Along each side of a welded robot hull, the lid's foam gasket needs something to press on. The side plate is 8 mm weldable 6061, and the support must lie level with its top edge. The gasket is 10 mm wide, and its centre line runs 6 mm inside the plate's inner face. The support fills the gap between two 2.5 mm folded lips, 838 mm apart. The plate's inner face has six notches, 28 mm long and 2.2 mm deep, with floors 4 mm below the top edge; their centres lie 38, 213, 363, 498, 648 and 828 mm from the rear lip. Only the foam's pressure loads it, but no water may pass underneath. We need 600 a year, for left and right sides.

The ledge has to sit at the right height before anyone welds it, or the gasket is squeezed unevenly. So it carries six tabs, 16 mm long and 2 mm deep, that rest on the notch floors. Those floors are 4 mm down, so 4 mm plate brings the top flush without measuring.

A width of 12 mm carries the 10 mm gasket with 1 mm to spare on each side. The length is 837 mm, 1 mm less than the gap between the lips. The full 838 mm would leave no play, and a fold slightly out would keep the ledge from dropping in. The welds that join the ends to the lips fill the 0.5 mm at each end.

The notches are 12 mm longer than the tabs, so water can run down beside each tab to the ledge's lower edge. The weld to the side plate must therefore run unbroken along the underside, and also close the last notch where it runs on under the front lip.

I use 6061, the same alloy as the side plate it is welded to. The part is flat, so laser cutting makes outline and tabs in one step, with no bends or holes. Turned over, the same piece fits the other side.

The model, in CadQuery:

```python
"""Seal ledge, as it lies on the left side: x forward, z up, tabs toward the side plate.
x = 0 is 438 mm ahead of the rear lip; y = 0 and z = 0 are the middle of the 12 mm width and of the thickness."""

import cadquery as cq

HULL_L = 940
FRONT_WALL = 432
TUB_LIP = 32
LEDGE_W, LEDGE_T, OPENING_X = 12, 4, (TUB_LIP - HULL_L / 2, FRONT_WALL - TUB_LIP)
LEDGE_PLAY = 0.5  # between each end and its lip; the welds fill it
LEDGE_TABS, LEDGE_TAB = (-400, -225, -75, 60, 210, 390), (16, 2)  # rest in notches of the side plate, which set the ledge's height for welding

tabs = (
    cq.Workplane("XY")
    .pushPoints([(x, (LEDGE_W + LEDGE_TAB[1]) / 2) for x in LEDGE_TABS])
    .box(*LEDGE_TAB, LEDGE_T)
)

ledge = (
    cq.Workplane("XY")
    .center(sum(OPENING_X) / 2, 0)
    .box(OPENING_X[1] - OPENING_X[0] - 2 * LEDGE_PLAY, LEDGE_W, LEDGE_T)
    .union(tabs)
)

result = ledge
```
